- Keeps a push-on wheel from creeping along its hub towards the outer bearing.
- Datum: outer face of the wheel's boss, which is 22 mm across with an 8.2 bore.
- The hub's journal, 7.98 mm across, passes through wheel and bearing.
- The bearing's near face lies 3.5 mm from the datum. Its inner ring is 8 to 9 mm across; outside that are shields and a ring that stand still.
- The axle needs 0.3 mm of free endwise movement.
- It turns with the wheel at 280 rpm, and pupils fit and remove it by hand.
- 400 a year.

The space is 3.5 mm and the axle needs 0.3 of it, so the ring is 3.2 long. If it creeps, it can go no further than the bearing.

It may then touch only the part of the bearing that turns. A nose 9 mm across and 0.3 high meets the inner ring and keeps the 12 mm body off the shields.

Hand fitting decides the bore: 7.95 on a 7.98 journal, a grip of 0.03 mm, with a 0.3 chamfer on the wheel's side to start it. A printed bore would scatter by more than that grip, so the ring is turned and reamed from acetal bar. The blade that parts it off also forms the nose.

The model, in build123d:

```python
"""Hub ring. Holds the wheel on its hub; its nose can meet the bearing's inner ring only."""

from build123d import *

LEAD_IN = 0.3
HAND_GRIP, SLIP = 0.03, 0.02  # pushed on by hand; slid on
BOSS_W = 12.6
WHEEL_Y = 67.4
SLOT_OUT_Y = 77.5
BEARING_BORE = 8
BEARING_W = 3.5
BEARING_INNER_D = 9
HUB_D = BEARING_BORE - SLIP
SEAT_L = 3.2
BEARING_Y = SLOT_OUT_Y + SEAT_L - BEARING_W
END_FLOAT = 0.3  # the gearbox locates the axle; the journal slides this far in the outer bearing
RING_D, RING_Y = 12, WHEEL_Y + BOSS_W / 2
RING_L, RING_BORE = BEARING_Y - END_FLOAT - RING_Y, HUB_D - HAND_GRIP
RING_NOSE_D, RING_NOSE_L = BEARING_INNER_D, 0.3
UP = (Align.CENTER, Align.CENTER, Align.MIN)


def rims(part, radius, z):
    """The round edges of that radius at that height."""
    return [e for e in part.edges().filter_by(GeomType.CIRCLE) if abs(e.radius - radius) < 1e-3 and abs(e.arc_center.Z - z) < 1e-3 and abs(e.normal().Z) > 0.99]


with BuildPart() as ring:
    Cylinder(RING_D / 2, RING_L - RING_NOSE_L, align=UP)
    Cylinder(RING_NOSE_D / 2, RING_L, align=UP)
    Hole(RING_BORE / 2)
    chamfer(rims(ring, RING_BORE / 2, 0), LEAD_IN)

result = ring.part
```
